Needed: the joint between a store robot's deck and the tubular mast that carries its cameras. 150 a year.

Datum: the mast's axis on the deck's top; "inward" is toward the robot's middle.
- Mast: aluminium tube 60 (inward) x 120 x 3 mm, its lower end 12 mm above the deck. Its bore may be as small as 52.8 x 112.6 mm. Its inward wall has 9 mm holes 36 mm either side of the middle, 43 and 71 mm above the deck.
- Deck: 12 mm aluminium with M8 threads 54 mm inward at ±26 and ±77 mm, and 10 mm outward at ±77 mm. Two 8 mm dowels stand 22 mm inward at ±77 mm; their distance may scatter slightly.
- A slot in the deck begins 26 mm outward.
- A sheet deck, 31 mm above this one, closes round the mast to 2 mm on three sides and covers what lies beside it. The mast is lifted off through it.
- Load: 50 N inward or outward, 1,551 mm above the deck.
- The mast must stand square, and return to its place after removal.

Squareness decides the process. A welded foot would warp and need machining afterwards, so I mill flange and plug from one block of 6061-T6 in three set-ups, and anodise it.

The plug is 52 x 111.5 mm and 70 mm high, so it enters the smallest tube. In a wider one it would rattle, so it does not rely on fit: four M8 screws, in threads 20 mm deep, draw the inward wall flat against it.

The flange is 94 x 184 x 12 mm. It spreads inward and lengthwise, and ends 25 mm outward, short of the deck's slot. The push makes 50 x 1.551 = 78 N m. Pushed inward, the flange tips about its inner edge and the two outer screws, 79 mm away, take about 490 N each, little for M8.

One dowel has a round hole of 8.02 mm. The other has a slot pointing at the first, with 1 mm of float each way.

The dowels place the foot, but not the mast on it. The flange stays under the sheet deck, so the mast comes off at the four screws in its wall, and their 9 mm holes alone would let it return up to 1 mm off lengthwise. So two dowels 6 x 24 mm with a pull-out thread hold its place, 36 mm either side of the middle and 57 mm above the deck, midway between the screws. Their holes are drilled and reamed through the inward wall and 20 mm into the plug together, after anodising, while the bare mast is screwed on and stands square to the flange. Foot and mast then stay a pair. The dowels are drawn before the mast is lifted, and go back in while its screws are only finger-tight. I ask the mast's designer to add the two 6 mm holes to its inward wall, marked as reamed with the foot.

CAD program (FreeCAD, mm):

```python
"""Tower foot.

The origin is on the floor under the robot's middle; x runs outward, z up.
The mast, here called spine, has its axis at x = 184, and the deck's top is at z = 229.
"""

import FreeCAD as App
import Part
from FreeCAD import Vector

WALL = 3  # flange of the robot's skirt, which lies on the deck
SKIRT_TOP = 232
PLATE_T = 12
DECK_Z = SKIRT_TOP - WALL - PLATE_T
DECK_TOP = DECK_Z + PLATE_T
SPINE_X = (154, 214)
SPINE_WALL = 3
FOOT_T, PLUG_H, PLUG, SPINE_SCREW_Z = 12, 70, (52, 111.5), (272, 300)  # the least bore of such a tube to EN 755-8 is 52.8 x 112.6
FOOT_BOLTS = [(x, side * y) for x, y in ((130, 26), (130, 77), (194, 77)) for side in (1, -1)]
FOOT_DOWELS = ((162, 77), (162, -77))
FOOT_DOWEL_SEAT = 8.02
SPINE_DOWEL_SEAT = 6.01  # 6 H7, reamed together with the spine's wall
DOWEL_FLOAT = 1  # each way along the slot of a pair's second dowel
DOWN = Vector(0, 0, -1)
OUTWARD = Vector(1, 0, 0)
PITCH = {2: 0.4, 3: 0.5, 4: 0.7, 5: 0.8, 6: 1, 8: 1.25}
TAP_DRILL = {3: 2.5, 4: 3.3, 5: 4.2, 6: 5, 8: 6.8}


def block(x0, x1, y0, y1, z0, z1):
    return Part.makeBox(x1 - x0, y1 - y0, z1 - z0, Vector(x0, y0, z0))


def level(z, points):
    return [Vector(x, y, z) for x, y in points]


def drill(piece, points, way, d, depth):
    """The piece with holes that start at the points and run along way."""
    return piece.cut([Part.makeCylinder(d / 2, depth, point, way) for point in points])


def tap(piece, points, way, d, depth):
    """The piece with blind threads, drilled three pitches deeper."""
    piece = drill(piece, points, way, TAP_DRILL[d], depth + 3 * PITCH[d])
    return drill(piece, points, way, d, depth)


def dowel_slot(dowels, width, z):
    """For the second of two dowels. It points at the first, so that their distance may scatter."""
    first, second = level(z, dowels)
    along = (first - second).normalize()
    tip = along * (width / 2)
    side = Vector(-tip.y, tip.x, 0)
    a = second + along * DOWEL_FLOAT
    b = second - along * DOWEL_FLOAT
    outline = Part.Wire([
        Part.Arc(a - side, a + tip, a + side).toShape(),
        Part.LineSegment(a + side, b + side).toShape(),
        Part.Arc(b + side, b - tip, b - side).toShape(),
        Part.LineSegment(b - side, a - side).toShape(),
    ])
    return Part.Face(outline)


SPINE_Z = DECK_TOP + FOOT_T
PLUG_X = (SPINE_X[0] + SPINE_WALL, SPINE_X[0] + SPINE_WALL + PLUG[0])  # two rows of screws draw one wall of the spine flat onto the plug
FOOT_X, FOOT_HALF = (115, PLUG_X[1]), 92
SPINE_SCREWS = [Vector(PLUG_X[0], y, z) for y in (-36, 36) for z in SPINE_SCREW_Z]
SPINE_DOWELS = [Vector(PLUG_X[0], y, sum(SPINE_SCREW_Z) / 2) for y in (-36, 36)]  # they bring the spine back to its place

plug = block(*PLUG_X, -PLUG[1] / 2, PLUG[1] / 2, SPINE_Z, SPINE_Z + PLUG_H)
plug = plug.makeFillet(5, [e for e in plug.Edges if abs(e.CenterOfMass.z - SPINE_Z - PLUG_H / 2) < 0.01])
plug = plug.makeChamfer(1, [e for e in plug.Edges if e.CenterOfMass.z > SPINE_Z + PLUG_H - 0.01])

foot = plug.fuse(block(*FOOT_X, -FOOT_HALF, FOOT_HALF, DECK_TOP, SPINE_Z)).removeSplitter()
foot = drill(foot, level(SPINE_Z, FOOT_BOLTS), DOWN, 9, FOOT_T)
foot = drill(foot, level(SPINE_Z, FOOT_DOWELS[:1]), DOWN, FOOT_DOWEL_SEAT, FOOT_T)
foot = foot.cut(dowel_slot(FOOT_DOWELS, FOOT_DOWEL_SEAT, DECK_TOP).extrude(Vector(0, 0, FOOT_T)))
foot = tap(foot, SPINE_SCREWS, OUTWARD, 8, 20)
foot = drill(foot, SPINE_DOWELS, OUTWARD, SPINE_DOWEL_SEAT, 20)

result = foot
Part.show(result)
```
